A small light on the right of a cleaning robot's nose needs a lens that spreads the glow of an LED strip, 64 × 8 × 2 mm, fixed to its back. The lens fills a slot in a painted plastic panel 3 mm thick. The slot's corners, in mm to the right of centre, behind the robot's front and above the floor, are (86, 25, 500), (75, 25, 490), (127, 37, 420) and (142, 43, 420), with 1.7 mm radii. Its walls were routed straight forward and 9 degrees upward, although the panel turns away to the side there. The panel's outside is curved: at these four corners it lies 4.3, 0, 2.7 and 1.7 mm in front of the plane through the last three, and between them up to 8.3 mm in front of it. The lens is held by its edge and gets splashed; 300 are needed each year.

The slot's walls run forward, but the plane through its last three corners faces about 22 degrees to the side. A lens that fills the slot therefore has edges that slant by 22 degrees to its back. Flat sheet cut square would leave a wedge-shaped gap, so the lens is printed in translucent resin, which needs no tool for 300 a year.

- **Outline:** the slot's own, drawn in by 0.05 mm all round for the glue.
- **Back:** flat, as the self-adhesive LED strip needs, and parallel to the plane through the slot's last three corners.
- **Thickness:** 6.2 to 14.3 mm, of which 0.2 to 8.3 mm stand in front of that plane and 6 mm behind it. That sets the LEDs back from the face so their points blur.
- **Front:** it follows the panel's outside, taken from the panel's model, so the lens fills the slot and the glue has the panel's full 3 mm all round. The panel's outside bulges up to 8.3 mm in front of that plane and its inside up to 5.3 mm. A flat front 2.5 mm in front of the plane would lie up to 2.8 mm behind the panel along the middle of the slot. The glue would hold such a lens only toward its ends, and splashes would get in.

The model, in build123d:

```python
"""Right short strip, made as the mirror image of the left one.
The origin is the slot's second corner; z points out, square to the lens's back, y up and x toward the robot's middle."""

import functools
import math
from build123d import *

BOND = 0.1
BELT_Z = 1135
NOSE_Y = 25
V_TOP = (205, 120, BELT_Z)
V_KNEE = (69, NOSE_Y, 525)
NOSE_R = 460
CHIN_TOP = (113, NOSE_Y, 370)
SHOULDER = (358, 207, BELT_Z)
HIP = (416, 175, 379)
SKIRT_FRONT = (363, 170, 232)
JAW_KNEE = (244, 110, 264)
SHORT_STRIP = [(86, 25, 500), (75, 25, 490), (127, 37, 420), (142, 43, 420)]


def flip(point, side=-1):
    return (side * point[0], *point[1:])


def sided(points, side):
    return [flip(p, side) for p in points]


def outline(points, radius=0):
    turn = sum(a[0] * b[1] - a[1] * b[0] for a, b in zip(points, [*points[1:], points[0]]))
    with BuildSketch() as shape:
        Polygon(*(points if turn > 0 else points[::-1]), align=None)
        if radius:
            fillet(shape.vertices(), radius)
    return shape.sketch


def facet(a, b, c=None, inside=(0, 500, 800)):
    """The plane through three corners, facing out. With two corners it runs straight across the robot."""
    a, b = Vector(a), Vector(b)
    normal = (b - a).cross(Vector(c) - a if c else Vector(1, 0, 0)).normalized()
    return Plane(a, z_dir=normal if normal.dot(a - Vector(inside)) > 0 else -normal)


def view(turn, rise=0, at=(0, 0, 0)):
    """A plane that looks at the robot from turn degrees left of its front and rise degrees above."""
    t, r = math.radians(turn), math.radians(rise)
    return Plane(at, x_dir=(math.cos(t), math.sin(t), 0), z_dir=(math.sin(t) * math.cos(r), -math.cos(t) * math.cos(r), math.sin(r)))


def square_to(plane, at=None):
    """The upright view of a facet, from the point on it that is nearest to at."""
    n = plane.z_dir
    spot = plane.origin if at is None else Vector(at) - n * n.dot(Vector(at) - plane.origin)
    return view(math.degrees(math.atan2(n.X, -n.Y)), math.degrees(math.asin(n.Z)), spot)


def mitred(points, gap):
    """The corners of the line that runs so far to the left of these."""
    p = [Vector(q) for q in points]
    ways = [(b - a).normalized() for a, b in zip(p, p[1:])]
    sides = [Vector(-w.Y, w.X) for w in (ways[0], *ways, ways[-1])]
    return [tuple(c + (a + b) * (gap / (1 + a.dot(b))))[:2] for c, a, b in zip(p, sides, sides[1:])]


def seen(plane, points, inset=0, radius=0):
    """The outline of points as the plane sees it, drawn in by inset."""
    p = [Vector(tuple(plane.to_local_coords(Vector(q)))[:2]) for q in points]
    inset *= 1 if sum(a.cross(b).Z for a, b in zip(p, [*p[1:], p[0]])) > 0 else -1
    return outline(mitred([p[-1], *p, p[0]], inset)[1:-1], radius)


def routed(shape, radius=1.7, window=False):
    """The outline with the round corners that a router leaves."""
    face = shape.face()
    with BuildSketch() as cut:
        add(shape)
        corners = []
        for v in cut.vertices():
            ways = [(e.center() - Vector(v)).normalized() for e in cut.edges() if e.distance_to(v) < 1e-5]
            if (ways[0] + ways[1]).length > 0.2 and face.is_inside(Vector(v) + (ways[0] + ways[1]).normalized() * 0.2) == window:
                corners.append(v)
        if corners:
            fillet(corners, radius)
    return cut.sketch


def prism(plane, shape, reach=1600):
    with BuildPart() as body:
        with BuildSketch(plane):
            add(shape)
        extrude(amount=reach, both=True)
    return body.part


def laid(part, plane):
    """The part built on its own origin, which is that plane's."""
    with BuildPart() as own:
        add(part.transform_shape(plane.forward_transform))
    return own.part


V_FACET = facet(V_TOP, V_KNEE)


def strip_slot(points, side):
    return routed(seen(square_to(V_FACET), sided(points, side)), window=True)


STRIP_PLANE = square_to(V_FACET).offset(-3.5)
SHORT_PLANE = square_to(facet(*SHORT_STRIP[1:]))


def lens_outline(points):
    with BuildSketch() as lens:
        add(strip_slot(points, 1))
        offset(amount=-BOND / 2)
    return lens.sketch


def nose_body():
    """What lies behind the panel's outside near the slot: a round nose, cut flat in front and toward the jaw."""
    with BuildPart() as body:
        with Locations((0, 700, 750)):
            Box(1500, 2000, 1700)
        for side in (1, -1):
            split(bisect_by=facet(*sided((V_TOP, SHOULDER, HIP), side)), keep=Keep.BOTTOM)
        fillet([e for e in body.edges() if abs(e.center().X) < 1 and abs((e % 0.5).Z) > 0.9], NOSE_R)
        for plane in (facet(V_KNEE, CHIN_TOP), facet(HIP, SKIRT_FRONT, JAW_KNEE)):
            split(bisect_by=plane, keep=Keep.BOTTOM)
    return body.part


@functools.cache
def make_left_short_strip():
    with BuildPart() as lens:
        add(prism(STRIP_PLANE, lens_outline(SHORT_STRIP)))
        add(nose_body(), mode=Mode.INTERSECT)  # the front lies flush with the panel
        split(bisect_by=SHORT_PLANE.offset(-6))
    return laid(lens.part, SHORT_PLANE)


part = make_left_short_strip()

with BuildPart() as other:
    add(part.mirror(Plane.YZ))

result = other.part
```
